The barrel is the pressure tube of an air cylinder and also the body by which the whole drive is mounted. Datum: the bore's axis and the rear face; y points up.

- Piston: 32 mm bore, 50 mm stroke, 8 bar. A ring magnet of 30 mm in the piston must trip 8 mm T-slot switches.
- End pieces: faces 101 mm apart, each with a 37.2 mm centring bore and a 37 x 1.5 O-ring round its mouth.
- Each end piece is held by four M6 screws at (±27, ±27), which reach up to 14 mm in. Landing pulls with 2.5 kN.
- Air passes from end to end at (-20.5, 14.3), with a 4.5 x 1.5 O-ring at each face. A 4 mm dowel stands at (20.5, 14.3).
- A 2 mm vent in the rear piece, at (-5.6, 22.8), must reach open air.
- Mounting by size 8 slot nuts.
- Screw heads at radius 46.5, straight up, down and sideways, need a key: stay within 41 mm of the axis there.
- 1,500 a year.

Slots, duct and screw channels all run the full length, so an extruded 6063 profile gives them for the price of a die. It is sawn, then bored and tapped, and its spigots are turned. The section is 74 mm across flats, which leaves the screw heads free.

Three sides carry T-slots with an 8.4 mm mouth. The top has a channel with two switch slots, and the left one lies over the vent and so opens it to the air. Between the spigots, the thinnest wall round the bore is about 5 mm: 0.8 x 16 / 5 = 2.6 MPa at 8 bar. Stiffness and slots set the section, not pressure, so hollows take out the spare metal in the corners.

Spigots of 37.16 mm, 3 mm long, centre the end pieces with 0.04 mm of play. The M6 threads are 16 mm deep, beyond the longest screw. Pockets 1.15 mm deep squeeze the duct's O-rings. The bore's 0.8 mm chamfers lead the piston seal in.

The part in build123d (millimetres):

```python
"""Barrel."""

from math import radians, sqrt, tan
from build123d import *

BORE = 32
BARREL_X = 76
CAP_X = 177
PILOT_PLAY = 0.04  # the barrel's spigots
DRILL_POINT = tan(radians(20))  # height of a 140 degree point over its radius
SCREWS = {5: (4.2, 5.5, 10, 0.8), 6: (5, 6.6, 11, 1)}
DOWEL_D = 4
DOWEL_DEPTH = 5.5
DOWEL_EDGE = 0.4
DOWEL_RUN_OUT = 0.7  # drilled beyond the reamer


def section(origin, *rows):
    """Rows (diameter, station, edge) as seen from a piece's own origin."""
    return [(d, round(x - origin, 3), edge[0] if edge else 0) for d, x, *edge in rows]


DRUM_D = 107
DUCT = (-20.5, 14.3)  # the long duct to the front chamber
SPIGOT_SEAT_D = 37.2
SPIGOT = 3
REBATE = 1.15
FLATS, CORNER, CORNER_BLEND, SEAM_EDGE = 74, 10, 1.5, 0.4
BARREL_LENGTH = CAP_X - BARREL_X
TIE = 27
TIES = [(TIE, TIE), (-TIE, TIE), (-TIE, -TIE), (TIE, -TIE)]
TIE_THREAD, TIE_BOSS = 16, 5.8
BARREL_DOWEL = (-DUCT[0], DUCT[1])
BARREL_DUCT_D, DUCT_POCKET_D = 4, 8  # for the O-rings 4.5 x 1.5
CHANNEL_WIDTH, CHANNEL_FLOOR, CHANNEL_BLEND = 25, 26, 0.6
SENSOR_SLOT_AT, SENSOR_MOUTH = 5.6, 5.2  # for 8 mm T-slot proximity switches
SENSOR_LIP, SENSOR_WIDTH, SENSOR_DEPTH = 1.8, 6.6, 5
SLOT_MOUTH, SLOT_LIP, SLOT_WIDTH, SLOT_DEPTH, SLOT_CORNER = 8.4, 4.5, 18, 12, 3  # for size 8 slot nuts
PROFILE_WALL, PROFILE_CORE_R = 3.2, 22  # the hollows in the profile's corners
BARREL_OUT = section(0, (SPIGOT_SEAT_D - PILOT_PLAY, -SPIGOT, 0.4), (SPIGOT_SEAT_D - PILOT_PLAY, BARREL_LENGTH + SPIGOT, 0.4))
BARREL_IN = section(0, (BORE, -SPIGOT, 0.8), (BORE, BARREL_LENGTH + SPIGOT, 0.8))
DOWN = (Align.CENTER, Align.CENTER, Align.MAX)


def half_section(outside, inside=None):
    """The sketch of a turned piece, with its chamfers and radii."""
    rows = outside + (inside[::-1] if inside else [(0, outside[-1][1], 0), (0, outside[0][1], 0)])
    with BuildSketch(Plane.XZ) as sketch:
        Polygon(*[(d / 2, z) for d, z, _ in rows], align=None)
        for d, z, edge in rows:
            if edge:
                corner = sketch.vertices().sort_by_distance((d / 2, z, 0))[0]
                chamfer(corner, edge) if edge > 0 else fillet(corner, -edge)
    return sketch.sketch


def bored(inside):
    """What the boring bar takes out of a piece that isn't round outside."""
    blank = [(DRUM_D, inside[0][1], 0), (DRUM_D, inside[-1][1], 0)]
    with BuildPart() as bore:
        revolve(half_section(blank), Axis.Z)
        revolve(half_section(blank, inside), Axis.Z, mode=Mode.SUBTRACT)
    return bore.part


def drilled(*steps, point=True):
    """What the drills take out of a blind hole, from z = 0 down: (diameter, depth) for each step."""
    rows, top = [(0, 0)], 0
    for d, depth in steps:
        rows += [(d / 2, -top), (d / 2, -depth)]
        top = depth
    with BuildPart() as hole:
        with BuildSketch(Plane.XZ):
            Polygon(*rows, (0, -top - point * DRILL_POINT * steps[-1][0] / 2), align=None)
        revolve(axis=Axis.Z)
    return hole.part


def front_face(z):
    return Plane.XY.offset(z)


def rear_face(z):
    """The plane at z, looking rearward; see from_rear for places on it."""
    return Plane((0, 0, z), x_dir=(1, 0, 0), z_dir=(0, 0, -1))


def from_rear(*places):
    return [(x, -y) for x, y in places]


def dowel_hole(depth=DOWEL_DEPTH, play=0):
    d = DOWEL_D + play
    with BuildPart() as hole:
        add(drilled((d, depth), (d - 0.2, depth + DOWEL_RUN_OUT)))
        Cone(d / 2, d / 2 + DOWEL_EDGE, DOWEL_EDGE, align=DOWN)
    return hole.part


def octagon():
    with BuildSketch() as sketch:
        Rectangle(FLATS, FLATS)
        chamfer(sketch.vertices(), CORNER)
        fillet(sketch.vertices(), CORNER_BLEND)
    return sketch.sketch


def barrel_profile():
    """The extruded section, without its bore, duct and screw channels."""
    face, floor = FLATS / 2, FLATS / 2 - SLOT_DEPTH
    with BuildSketch() as sketch:
        add(octagon())
        with Locations((0, CHANNEL_FLOOR)):
            RectangleRounded(CHANNEL_WIDTH, FLATS, CHANNEL_BLEND, align=(Align.CENTER, Align.MIN), mode=Mode.SUBTRACT)
        for x in (-SENSOR_SLOT_AT, SENSOR_SLOT_AT):
            with Locations((x, CHANNEL_FLOOR)):
                Rectangle(SENSOR_MOUTH, 2 * SENSOR_LIP + 2, mode=Mode.SUBTRACT)
            with Locations((x, CHANNEL_FLOOR - (SENSOR_LIP + SENSOR_DEPTH) / 2)):
                RectangleRounded(SENSOR_WIDTH, SENSOR_DEPTH - SENSOR_LIP, 0.5, mode=Mode.SUBTRACT)
        half = [(face, SLOT_MOUTH / 2 + 0.4), (face - 0.4, SLOT_MOUTH / 2), (face - SLOT_LIP, SLOT_MOUTH / 2), (face - SLOT_LIP, SLOT_WIDTH / 2),
                (floor + SLOT_CORNER, SLOT_WIDTH / 2), (floor, SLOT_WIDTH / 2 - SLOT_CORNER)]
        with PolarLocations(0, 3, start_angle=180, angular_range=270):
            Polygon(*half, *[(x, -y) for x, y in half[::-1]], align=None, mode=Mode.SUBTRACT)
        add(barrel_hollows(), mode=Mode.SUBTRACT)
    return sketch.sketch


def barrel_hollows():
    """Voids that keep the profile's walls even."""
    outer, slot, channel = FLATS / 2 - PROFILE_WALL, SLOT_WIDTH / 2 + PROFILE_WALL, CHANNEL_WIDTH / 2 + PROFILE_WALL
    near, far = TIE - TIE_BOSS, TIE - TIE_BOSS / 2
    core = sqrt(PROFILE_CORE_R**2 - slot**2)
    below = [(slot, -core), (slot, -outer), (near, -outer), (near, -far), (far, -near), (outer, -near), (outer, -slot), (core, -slot)]
    beside = [(TIE - 1, slot), (outer, slot), (outer, near), (TIE - 1, near)]
    above = [(channel, near - 1), (near, near - 1), (near, outer), (channel, outer)]
    with BuildSketch() as sketch:
        for hollow in (below, beside, above):
            Polygon(*hollow, align=None)
        fillet(sketch.vertices(), 1.5)
        mirror(about=Plane.YZ)
    return sketch.sketch


def seam_block(length, end):
    """The octagon with the edge broken at one end, which shows as the seam of barrel and cap."""
    with BuildPart() as block:
        extrude(octagon(), length)
        chamfer(block.edges().group_by(Axis.Z)[end], SEAM_EDGE)
    return block.part


with BuildPart() as barrel:
    extrude(barrel_profile(), BARREL_LENGTH, dir=(0, 0, 1))
    add(seam_block(BARREL_LENGTH, -1), mode=Mode.INTERSECT)
    revolve(half_section(BARREL_OUT), Axis.Z)  # the spigots at both ends
    add(bored(BARREL_IN), mode=Mode.SUBTRACT)
    with BuildSketch():
        with Locations(*TIES):
            Circle(SCREWS[6][0] / 2)
        with Locations(DUCT):
            Circle(BARREL_DUCT_D / 2)
    extrude(amount=BARREL_LENGTH, mode=Mode.SUBTRACT)
    for face, seen in ((front_face(BARREL_LENGTH), lambda *places: places), (rear_face(0), from_rear)):
        with Locations(face):
            with Locations(*TIES):
                Cylinder(3, TIE_THREAD, align=DOWN, mode=Mode.SUBTRACT)
            with Locations(*seen(DUCT)):
                Cylinder(DUCT_POCKET_D / 2, REBATE, align=DOWN, mode=Mode.SUBTRACT)
            with Locations(*seen(BARREL_DOWEL)):
                add(dowel_hole(), mode=Mode.SUBTRACT)

result = barrel.part
```
